- Front plate of a low stand that carries a robot's rail. It keeps the two front legs upright and hides the table's edge. x from the stand's middle, z from the floor.
- Legs behind it: 30 mm square, centred at x = ±465. Each is held to the table by only one screw from above, and has M6 threads facing forward at z = 60 and 230.
- The table's front edge butts against its back; the table's surface is at z = 280.
- Levelling feet under the legs: their nuts end at z = 18 and must stay within a spanner's reach. The floor under the stand is to stay open for cleaning.
- The next stand follows at a pitch of 960 mm.
- Load: the robot's drive pushes sideways along the rail with up to 94 N.
- People walk past, so no screw head should stand out.
- Spilled buffer and 70% ethanol reach it.
- 120 a year.

A leg on one screw can swing sideways. Two screws 170 mm apart tie each leg to this plate, and the plate's stiff corners keep both upright. It is laser cut from 6 mm aluminium sheet, drilled, countersunk and powder coated. The thickness lets the M6 heads sink flush.

The plate is 959 mm wide, 1 mm less than the pitch. It reaches from 18 mm, just above the levelling nuts, to 280 mm, level with the table.

One window, 888 mm wide and open to the floor, leaves room for cleaning. What remains is a 43 mm apron, which covers the table's edge, and a strip of 35.5 mm in front of each leg. The window's corners have 15 mm radii, because the bending is greatest there.

If this plate alone took the 94 N, each strip would bear 47 N x 222 mm = 10.4 N m where the radius begins. Its section modulus is 6 x 35.5² / 6 = 1,260 mm³, so the stress is about 8 MPa.

CAD program (FreeCAD, mm):

```python
"""Stand face."""

import FreeCAD as App
import Part
from FreeCAD import Vector

PITCH = 960
WIDTH = PITCH - 1  # leaves a seam between neighbours
BAR = 30
PLATE = 6
FOOT_H = 18
FACE_LEG = 36
WINDOW_R = 15
LEG_X = (PITCH - BAR) / 2
STAND_H = 280
STAND_APRON = 43
FACE_SCREW_Z = (60, 230)
Y = Vector(0, 1, 0)
SIDES = (-1, 1)
CLEAR = {3: 3.4, 4: 4.5, 5: 5.5, 6: 6.6}


def about(size, middle=0):
    return middle - size / 2, middle + size / 2


def patch(u, v, r):
    """A rectangle between the limits u and v, with rounded corners, PLATE thick."""
    box = Part.makeBox(u[1] - u[0], PLATE, v[1] - v[0], Vector(u[0], 0, v[0]))
    corners = [e for e in box.Edges if e.BoundBox.YLength > PLATE / 2]
    return box.makeFillet(r, corners)


def sunk(shape, places, along, m, depth):
    """Cuts countersunk clearance holes for M screws through the shape."""
    r = CLEAR[m] / 2
    mouth = round(2.24 * m, 2) / 2
    for at in places:
        shape = shape.cut(Part.makeCylinder(r, depth, at, along))
        shape = shape.cut(Part.makeCone(mouth, r, mouth - r, at, along))
    return shape


window = (-WINDOW_R, STAND_H - STAND_APRON)

part = patch(about(WIDTH), (FOOT_H, STAND_H), 2)
part = part.cut(patch(about(PITCH - 2 * FACE_LEG), window, WINDOW_R))
part = sunk(part, [Vector(s * LEG_X, 0, z) for s in SIDES for z in FACE_SCREW_Z], Y, 6, PLATE)

result = part.removeSplitter()
Part.show(result)
```
